Two of these cross a drone's battery bay and carry the battery tray. Put the datum at the middle of the top face, y across the aircraft.

Two rails, each 20 mm wide, rest on the top face with their centres at y = ±160 mm. M5 threads in blocks inside the rails, on the bar's centre line, take screws from below. The tray lies on the same face between the rails. Its 4.2 mm tapping screws come down at y = ±141 mm, 10 mm off the centre line.

At full thrust without cargo, each bar carries 286 N, spread over its middle 272 mm. A cargo basket passes 123 mm below the top face. The bay is open to rain. The yearly need is 600.

A stock box section gives a flat top for rails and tray alike, and only needs sawing and drilling. I take 40 × 20 × 2 mm in 6063-T6, 340 mm long, so that it ends flush with the rails' outer faces. It is powder coated against rain.

Halfway between the rail screws the moment is 143 N × (160 − 68) mm = 13.2 N m. With a section modulus of 1,438 mm³ that is 9 MPa, and the bar sags about 0.1 mm.

The 40 mm width has room for the rail holes on the centre line and the tray holes 10 mm beside it. At each rail an 11 mm hole in the lower wall lets the M5 screw in. Its head clamps the upper wall only, so tightening can't crush the box. The tray's screws cut their own thread in 3.3 mm pilot holes.

The part in CadQuery (millimetres):

```python
"""Tray bar. Here x runs along the bar, across the aircraft, and the origin is the bar's middle, 10 mm below the top face."""

import cadquery as cq

CLEAR = {3: 3.4, 4: 4.5, 5: 5.5, 6: 6.6, 8: 9.0}
RAIL_W = 20
RAIL_Y = 160
RAIL_SCREWS_X = (105, 137)
BAR_W, BAR_H, BAR_WALL, BAR_ACCESS_D, BAR_PILOT = 40, 20, 2, 11, 3.3
TRAY_SCREW = (95, 141)


def box_section(width, height, wall):
    return cq.Workplane("YZ").rect(width, height).rect(width - 2 * wall, height - 2 * wall)


rail_screws = [(RAIL_Y, 0), (-RAIL_Y, 0)]
tray_screws = [(s * TRAY_SCREW[1], RAIL_SCREWS_X[0] - TRAY_SCREW[0]) for s in (1, -1)]

bar = box_section(BAR_W, BAR_H, BAR_WALL).extrude(RAIL_Y + RAIL_W / 2, both=True)
bar = bar.cut(cq.Workplane("XY").pushPoints(rail_screws).circle(CLEAR[5] / 2).extrude(BAR_H))
bar = bar.cut(cq.Workplane("XY").pushPoints(rail_screws).circle(BAR_ACCESS_D / 2).extrude(-BAR_H))  # lets the screw in
bar = bar.cut(cq.Workplane("XY").pushPoints(tray_screws).circle(BAR_PILOT / 2).extrude(BAR_H))

result = bar
```
